A band knife is kept taut by one wheel that moves sideways. This part carries the wheel's axle in a window of a fixed 10 mm plate.

Datum: wheel axis; x outward, z up.
- Window: x from −174 to +103 mm, z from −63 to +108 mm. Its sides stop the travel, at 25 mm outward and 30 mm inward.
- Behind: two guide blocks centred at x = −105 and +15 mm, z = +75 mm, each with four M6 threads at 35 x 35 mm.
- In front: an axle with a 22 mm spigot and three M8 threads on a 76 mm circle. Its tilt must be adjustable to track the band.
- A lug for the tension rod is welded on behind, at z = −35 mm.
- The band pulls with 420 N level inward and 420 N steeply down, 48 mm in front of the guides.
- 40 a year.

The slide is a flat plate of 10 mm S235, laser-cut, drilled and tapped. At that thickness it lies flush in the fixed plate.

Its width follows from the stops: 277 mm of window less 55 mm of travel is 222 mm. Its height of 165 mm leaves 3 mm above and below, so only the guides carry it.

For tracking, three 9 mm holes take bolts that pull the axle, and three M8 threads between them take bolts that push it. Together they set tilt and depth. The spigot's hole is 22.4 mm, which leaves it room to lean.

The downward run bends the plate with about 407 × 48 = 20 N m. Across the lower row of guide screws, (222 − 26.4) × 10² / 6 = 3,260 mm³ gives 6 MPa. The thickness therefore serves the threads, which get more than one diameter of M8.

The part in FreeCAD (millimetres):

```python
"""Tension slide. Here x runs outward from the machine's middle, y up from the floor and z back from the plate's front; the wheel's axis is at TOP_WHEEL."""

import math
import FreeCAD as App
import Part
from FreeCAD import Vector

SIDES = (-1, 1)
CLEAR = {3: 3.4, 4: 4.5, 5: 5.5, 6: 6.6, 8: 9, 10: 11, 12: 13.5, 16: 17.5}
BLOCK_HOLES = 35
RAIL_PITCH = 120  # between the screws of the guide blocks' rail; the two blocks stand as far apart
PLATE_T = 10
TOP_WHEEL = (1579, 2080)
AXLE_SPIGOT = 22
TRACKING_PCD = 76
SLIDE_XS = (1435, 1657)
SLIDE_ZS = (2020, 2185)
TENSION_RAIL_X = 1534
TENSION_RAIL_Z = 2155
TENSION_BLOCK_XS = [TENSION_RAIL_X + s * RAIL_PITCH / 2 for s in SIDES]


def square(across):
    """The corners of a hole pattern about the origin."""
    return [(x * across / 2, y * across / 2) for x in SIDES for y in SIDES]


def circle(pcd, count=4, start=45):
    """The points of a bolt circle about the origin."""
    angles = [math.radians(start + 360 * k / count) for k in range(count)]
    return [(pcd / 2 * math.cos(a), pcd / 2 * math.sin(a)) for a in angles]


def about(centre, points):
    return [(centre[0] + x, centre[1] + y) for x, y in points]


PULL_BOLTS, PUSH_BOLTS = circle(TRACKING_PCD, 3, 0), circle(TRACKING_PCD, 3, 60)


def drill(d, depth, points):
    return [Part.makeCylinder(d / 2, depth, Vector(x, y, 0)) for x, y in points]


def slab(width, height, thickness, corner, radius):
    box = Part.makeBox(width, height, thickness, corner)
    upright = [e for e in box.Edges if e.BoundBox.ZLength > thickness / 2]
    return box.makeFillet(radius, upright)


def axle_seat(centre):
    return (
        drill(AXLE_SPIGOT + 0.4, PLATE_T, [centre])
        + drill(CLEAR[8], PLATE_T, about(centre, PULL_BOLTS))
        + drill(8, PLATE_T, about(centre, PUSH_BOLTS))
    )


plate = slab(SLIDE_XS[1] - SLIDE_XS[0], SLIDE_ZS[1] - SLIDE_ZS[0], PLATE_T, Vector(SLIDE_XS[0], SLIDE_ZS[0], 0), 5)
holes = axle_seat(TOP_WHEEL)
for x in TENSION_BLOCK_XS:
    holes += drill(CLEAR[6], PLATE_T, about((x, TENSION_RAIL_Z), square(BLOCK_HOLES)))

result = plate.cut(holes)
Part.show(result)
```
